This jaw presses a warm plastic sprue against a toothed jaw opposite, in a small air gripper. Take the pivot as datum, x toward the tip along the gripping face, y outward.

It turns on a hardened 4 mm dowel in an 8 mm slot and swings 11°. A domed piston pushes outward with 56.5 N at x -23.5, on a flat at y 4.1. A 5.5 mm return spring pushes outward with up to 34 N at x 7.1, ending at y -2.5. The gripping face lies at y -12.6 and must reach sprues up to x 45; grip is 45 N at x 22. Closing ends when the heel, at x 13.1, meets the body. Opening ends on the tail's end, at x -29.8.

The opposite jaw carries a feeler 3.9 thick on the middle plane, up to 1.4 proud from x 19 to the tip. An empty closure must not press it. Yearly need: 1,200.

The face rubs on sprues and the hole turns under load, so I want a steel that hardens: 42CrMo4. The outline is laser-cut from plate, and of its edges only the heel, the gripping face and the flat that the piston pushes on are milled. The whole jaw is then hardened, hole included, and ground to 7.9 mm, which leaves 0.1 mm of side play, and plated.

The pivot hole is honed to 4.03 mm after hardening, because heat treatment would move a finished hole. The tail is 4.7 mm deep. Where it meets the ramp to the hub, the piston's 56.5 N on a 13 mm arm gives 735/29 = 25 MPa, so stiffness and wear govern, not strength.

A blind seat of 6.2 mm holds the spring. From x 18 to the tip a groove 4.9 mm wide and 1.8 mm deep runs down the face. It clears the feeler by 0.5 mm a side, and the sprue bridges it. The jaw ends at x 47 and, with its corner rounded to 1 mm, the flat face at x 46, past the 45 needed.

The model, in FreeCAD:

```python
"""Plain jaw, about its pivot. In the gripper it lies turned over, with -z up."""

from math import radians, sin, tan
import FreeCAD as App
import Part
from FreeCAD import Vector

JAW_T = 7.9  # 0.1 of side play in the slot
JAW_L, HEEL_X, HEEL_R, JAW_EDGE = 47, 13.1, 1.5, 0.2
KNEE_X, TAIL_BACK, TAIL_L, TAIL_CORNER = -4, 8.8, 28, 1
TAIL_FACE, HUB_R, RAMP_ANGLE, RAMP_R = 4.1, 4.5, 45, 3  # inner side of the lever
TOE_L, TOE_R = 29.8, 0.5  # the tail's toe meets the body and ends the opening
JAW_BORE_D, LEAD_IN = 4.03, 0.3  # honed after hardening; runs on the ISO 8734 dowel
SEAT_X, SEAT_D, SEAT_FLOOR = 7.1, 6.2, -2.5  # blind seat of the return spring
PLAIN_FACE, PLAIN_TIP_BACK, PLAIN_TIP_R = -12.6, -8.2, 1
RELIEF_X, RELIEF_W, RELIEF_DEPTH = 18, 4.9, 1.8  # clears the feeler by 0.5 in an empty closure


def outline(corners):
    """A face from corners (x, y) or (x, y, radius)."""
    points = [Vector(corner[0], corner[1], 0) for corner in corners]
    ends, arcs = [], []
    for i, corner in enumerate(corners):
        point = points[i]
        if len(corner) == 2:
            ends.append((point, point))
            arcs.append(None)
            continue
        radius = corner[2]
        back = (points[i - 1] - point).normalize()
        ahead = (points[(i + 1) % len(points)] - point).normalize()
        half = back.getAngle(ahead) / 2
        start = point + back * (radius / tan(half))
        end = point + ahead * (radius / tan(half))
        middle = point + (back + ahead).normalize() * (radius / sin(half) - radius)
        ends.append((start, end))
        arcs.append(Part.Arc(start, middle, end).toShape())
    edges = []
    for i, arc in enumerate(arcs):
        if arc:
            edges.append(arc)
        edges.append(Part.LineSegment(ends[i][1], ends[(i + 1) % len(ends)][0]).toShape())
    return Part.Face(Part.Wire(edges))


def lever_corners(heel_x=HEEL_X, tail_face=TAIL_FACE):
    """What both jaws share, anticlockwise from the knee round the tail and the hub to the heel."""
    hub_x = -HUB_R * tan(radians(RAMP_ANGLE / 2))
    ramp_x = hub_x - (tail_face + HUB_R) / tan(radians(RAMP_ANGLE))
    return [(KNEE_X, TAIL_BACK), (TAIL_CORNER - TAIL_L, TAIL_BACK), (-TAIL_L, TAIL_BACK - TAIL_CORNER),
            (-TOE_L, tail_face, TOE_R), (ramp_x, tail_face, RAMP_R), (hub_x, -HUB_R, HUB_R),
            (heel_x, -HUB_R, HEEL_R)]


def plain_finger(stock=0):
    """From the heel to the tip, with milling stock on heel and gripping face."""
    face = PLAIN_FACE - stock
    return [(HEEL_X - stock, face), (JAW_L, face, PLAIN_TIP_R + stock), (JAW_L, PLAIN_TIP_BACK, PLAIN_TIP_R)]


def jaw_lever(finger, upper, pins=()):
    """A jaw's plate with its spring seat, pivot hole and further pin holes, led in on the side that lies uppermost."""
    face = outline(lever_corners() + finger)
    face.translate(Vector(0, 0, -JAW_T / 2))
    jaw = face.extrude(Vector(0, 0, JAW_T))
    knee = [e for e in jaw.Edges if abs(e.CenterOfMass.z) > JAW_T / 4
            and any(abs(v.X - KNEE_X) < 1e-4 and abs(v.Y - TAIL_BACK) < 1e-4 for v in e.Vertexes)]
    jaw = jaw.makeFillet(JAW_EDGE, knee)
    for (x, y), d, lead in [((0, 0), JAW_BORE_D, LEAD_IN), *pins]:
        jaw = jaw.cut(Part.makeCylinder(d / 2, JAW_T, Vector(x, y, -JAW_T / 2)))
        jaw = jaw.cut(Part.makeCone(d / 2 + lead, d / 2, lead,
                                    Vector(x, y, upper * JAW_T / 2), Vector(0, 0, -upper)))
    jaw = jaw.cut(Part.makeCylinder(SEAT_D / 2, HUB_R, Vector(SEAT_X, SEAT_FLOOR, 0), Vector(0, -1, 0)))
    jaw = jaw.cut(Part.makeCone(SEAT_D / 2, SEAT_D / 2 + LEAD_IN, LEAD_IN,
                                Vector(SEAT_X, LEAD_IN - HUB_R, 0), Vector(0, -1, 0)))
    return jaw.removeSplitter()


jaw = jaw_lever(plain_finger(), -1)

relief_r = RELIEF_W / 2
start = Vector(RELIEF_X + relief_r, PLAIN_FACE, relief_r)
end = Vector(RELIEF_X + relief_r, PLAIN_FACE, -relief_r)
arc = Part.Arc(start, Vector(RELIEF_X, PLAIN_FACE, 0), end).toShape()
sides = Part.makePolygon([end, Vector(RELIEF_X + JAW_L, PLAIN_FACE, -relief_r),
                          Vector(RELIEF_X + JAW_L, PLAIN_FACE, relief_r), start])
relief = Part.Face(Part.Wire([arc] + sides.Edges)).extrude(Vector(0, RELIEF_DEPTH, 0))

result = jaw.cut(relief).removeSplitter()
Part.show(result)
```
